On a rehabilitation glove, a soft actuator lies along the back of each long finger on a strip of cloth 26 mm wide. This part keeps the middle of the finger against the strip.

- It is fixed to the strip's palm side and stays within its edges.
- The finger is about 65 mm round and lies in the middle of the strip.
- It must slide lengthwise through the part, up to 20 mm, each time the hand closes.
- A fingertip pocket begins 8 mm in front of the part; the palm side further back stays open.
- The finger pulls away from the strip with up to about 5 N.
- Worn on bare skin, for sessions of 20 minutes.
- Needed: 180,000 a year.

A finger that slides wants a smooth, slightly elastic arch without a seam inside. I stretch a 1 mm laminate hot over a finger-shaped bar, which gives the arch and its flanges in one go, and then trim it.

The arch is 16.4 mm wide and 20.5 mm deep outside. With the strip closing it, the free inside girth is about 62 mm, so a 65 mm finger stretches it lightly and is held without a buckle.

Both sides turn out into flat flanges 4.8 mm wide, which end flush with the 26 mm strip. They give the sewing machine a flat run clear of the finger. The turn has a 0.6 mm radius outside. A length of 16 mm spreads the 5 N over the skin and leaves most of the palm side open.

The part in CadQuery (millimetres):

```python
"""Finger loop."""

import cadquery as cq

LINING = 1.0
STRIP_WIDTH = 26.0
FLANGE = 4.8
FLANGE_RADIUS = 0.6
LOOP = (16.0, 20.5)

EDGE = STRIP_WIDTH / 2

length, depth = LOOP

r = EDGE - FLANGE  # outside half width of the arch
inner = r - LINING

# Centres of the crown's corner and of the bend into the flange
crown_x, crown_z = 0.5, depth - (r - 0.5)
bend_x, bend_z = r + FLANGE_RADIUS, LINING + FLANGE_RADIUS

# Half a section, from its crown to the edge of its flange and back along the inside
half = (
    cq.Workplane("XZ")
    .moveTo(0, depth)
    .lineTo(crown_x, depth)
    .tangentArcPoint((r, crown_z), relative=False)
    .lineTo(r, bend_z)
    .tangentArcPoint((bend_x, LINING), relative=False)
    .lineTo(EDGE, LINING)
    .lineTo(EDGE, 0)
    .lineTo(bend_x, 0)
    .tangentArcPoint((inner, bend_z), relative=False)
    .lineTo(inner, crown_z)
    .tangentArcPoint((crown_x, depth - LINING), relative=False)
    .lineTo(0, depth - LINING)
    .close()
    .extrude(length)
)

# Drawn out to both sides along -Y
result = half.mirror("YZ", union=True)
```
